Carts up to 1,050 mm wide travel through a lift on trays, 500 kg with the tray, and this part is the tray's floor and sides. Heights count from the rollers that the tray runs on: an underframe supports the floor at 22 mm, the carts' floor may be no higher than 30 mm, and side guides stand 602 mm either side of the centre line. When a cart boards, the tray hangs instead on five wheels a side, 200 mm apart, whose 30 mm treads, chamfered by 4 mm at both edges, start at those same 602 mm with their tops at 106 mm; lengthwise it has 440 mm from its middle to the ramp, where its edges come to rest against two stops at 430 mm, which begin 637 mm from the centre line and stand from 45 to 115 mm high, and 432 mm to two more stops at the other end. It lives indoors, is knocked by castors daily, and 150 are needed a year.

Hanging the tray by its edges lets the floor sink between the wheels, so the section is a wide trough with lips. One sheet of 4 mm mild steel, laser-cut, gets four straight folds and needs no tool of its own.

Outside, the trough is 1,200 mm wide, which leaves 2 mm to each guide, and 1,192 mm inside for the carts. The floor lies on the underframe, its top at 26 mm. The lips' undersides are at 106 mm, level with the wheels. They reach out to 650 mm, 18 mm past the treads and 13 mm across the stops at the ramp. Their bends end at 604 mm, within the treads' chamfer. The length is 860 mm, so the lips touch the two stops at the ramp and 2 mm stays free at the other end.

With the load shared evenly, each wheel carries 490 N, 19 mm out from the side wall. If only 70 mm of lip resists it, the stress is 490 x 19 / 187 = 50 MPa. A boarding cart's first axle can put half the load on the two end wheels, though: 1,226 N each, on 65 mm of lip, since the tray ends 30 mm past them. That gives 1,226 x 19 / 173 = 135 MPa, still under the 235 MPa at which the steel yields. The ends stay open, so that a cart can roll on.

The model, in build123d:

```python
"""Tray deck. Its lips ride on wheels while a cart boards, so that its floor can come down to the ramp."""

from build123d import *

UP = (0, 0, 1)
TRAY_L, TRAY_Y, TRAY_LIP, TRAY_H, TRAY_T = 860, 600, 50, 110, 4
SOLE_T = 2
RIB = (40, 20, 2)
TRAY_DECK = SOLE_T + RIB[1] + TRAY_T


def folded(points, t):
    """Section of a sheet that lies left of the points, with square bends of inside radius t."""
    path = [Vector(point) for point in points]
    lefts = [Vector(UP).cross(b - a).normalized() for a, b in zip(path, path[1:])]
    shifts = [lefts[0], *(a + b for a, b in zip(lefts, lefts[1:])), lefts[-1]]
    back = [point + shift * t for point, shift in zip(path, shifts)]
    with BuildSketch() as sketch:
        Polygon(*path, *back[::-1], align=None)
        for n, (a, b) in enumerate(zip(lefts, lefts[1:]), 1):
            outer, inner = (path[n], back[n]) if a.cross(b).Z > 0 else (back[n], path[n])
            fillet(sketch.vertices().sort_by_distance(inner)[0], t)
            fillet(sketch.vertices().sort_by_distance(outer)[0], 2 * t)
    return sketch.sketch


floor, lip, edge = TRAY_DECK - TRAY_T, TRAY_H - TRAY_T, TRAY_Y + TRAY_LIP
with BuildPart() as part:
    section = [(-edge, lip), (-TRAY_Y, lip), (-TRAY_Y, floor), (TRAY_Y, floor), (TRAY_Y, lip), (edge, lip)]
    extrude(Plane.YZ * folded(section, TRAY_T), TRAY_L / 2, both=True)

result = part.part
```
